Grippers bolt to this flange at the end of an 80 kg palletizing robot. It joins a reducer's output to a standard tool face.

- Reducer side: Ø94 face with a Ø50 spigot, 4 mm high; twelve M6 threads on a 66 mm circle, the first 15° from the index line.
- Tool side: ISO 9409-1-80-6-M8, that is a Ø100 spigot, Ø50 H7 pilot bore, six M8 threads on an 80 mm circle, the first at 30°, and a Ø8 dowel hole on the index line.
- No screw head may stand above the tool face.
- An index mark must be visible from the side.
- Peak loads: 630 N m tilting, 515 N m twisting.
- Tools are changed often; splashes.
- 600 flanges a year.

Frequent tool changes wear threads and pilot, so I choose C45 steel over aluminium, zinc plated against splashes. It is a plain turned disc, drilled afterwards.

One Ø50 bore runs right through. The reducer's spigot fills its first 4 mm and the tool's pilot uses the rest, so both are centred by the same surface.

The thickness is 14 mm. It gives the M8 threads 1.75 diameters, and lets the M6 heads sink 7 mm into the tool face with 7 mm of steel under them. The two screw circles almost overlap; the given angles keep each counterbore 2.3 mm from the nearest M8 thread.

Tilting puts 4 × 630 / (12 × 0.066) = 3.2 kN on the worst M6, which a preloaded screw of high grade carries.

Behind the 8 mm long tool spigot a rim of Ø108 stands out, and its edge carries the index dot.

The part in CadQuery (millimetres):

```python
"""Tool flange."""

import cadquery as cq

PLAY = 0.03
CLEAR = {3: 3.4, 4: 4.5, 5: 5.5, 6: 6.6, 8: 9, 10: 11, 12: 13.5, 16: 17.5, 20: 22}
COUNTERBORE = {4: 8, 5: 10, 6: 11, 8: 15, 10: 18, 12: 20, 16: 26}
MARK_D = 3
MARK_DEEP = 2
DOWEL_D = 8
TOOL_D, TOOL_T, TOOL_MOUNT_PCD = 108, 14, 66
TOOL_SPIGOT, TOOL_SPIGOT_L, TOOL_PILOT, TOOL_PCD = 100, 8, 50, 80  # tool face after ISO 9409-1-80-6-M8

chamfer = 1
spigot_r = (TOOL_SPIGOT - PLAY) / 2
flange_r = TOOL_D / 2
pilot_r = TOOL_PILOT / 2

# the tool face is at z = 0
blank = (
    cq.Workplane("XZ")
    .polyline([
        (pilot_r + chamfer, 0),
        (spigot_r - chamfer, 0),
        (spigot_r, chamfer),
        (spigot_r, TOOL_SPIGOT_L),
        (flange_r - chamfer, TOOL_SPIGOT_L),
        (flange_r, TOOL_SPIGOT_L + chamfer),
        (flange_r, TOOL_T - chamfer),
        (flange_r - chamfer, TOOL_T),
        (pilot_r + chamfer, TOOL_T),
        (pilot_r, TOOL_T - chamfer),
        (pilot_r, chamfer),
    ])
    .close()
    .revolve(360, (0, 0), (0, 1))
)

# fixing holes
piece = (
    blank.faces("<Z").workplane()
    .polarArray(TOOL_MOUNT_PCD / 2, 15, 360, 12)
    .cboreHole(CLEAR[6], COUNTERBORE[6], 7)
)

# tool threads
piece = (
    piece.faces("<Z").workplane()
    .polarArray(TOOL_PCD / 2, 30, 360, 6)
    .hole(8)
)

# tool dowel
piece = (
    piece.faces("<Z").workplane()
    .pushPoints([(TOOL_PCD / 2, 0)])
    .hole(DOWEL_D)
)

# zero mark, with the drill's cone
mark_z = (TOOL_SPIGOT_L + TOOL_T) / 2
mark_floor = flange_r - MARK_DEEP
zero_mark = (
    cq.Workplane("XZ")
    .polyline([
        (mark_floor - 0.3 * MARK_D, mark_z),
        (mark_floor, mark_z + MARK_D / 2),
        (flange_r + 1, mark_z + MARK_D / 2),
        (flange_r + 1, mark_z),
    ])
    .close()
    .revolve(360, (0, mark_z), (1, mark_z))
)

result = piece.cut(zero_mark)
```
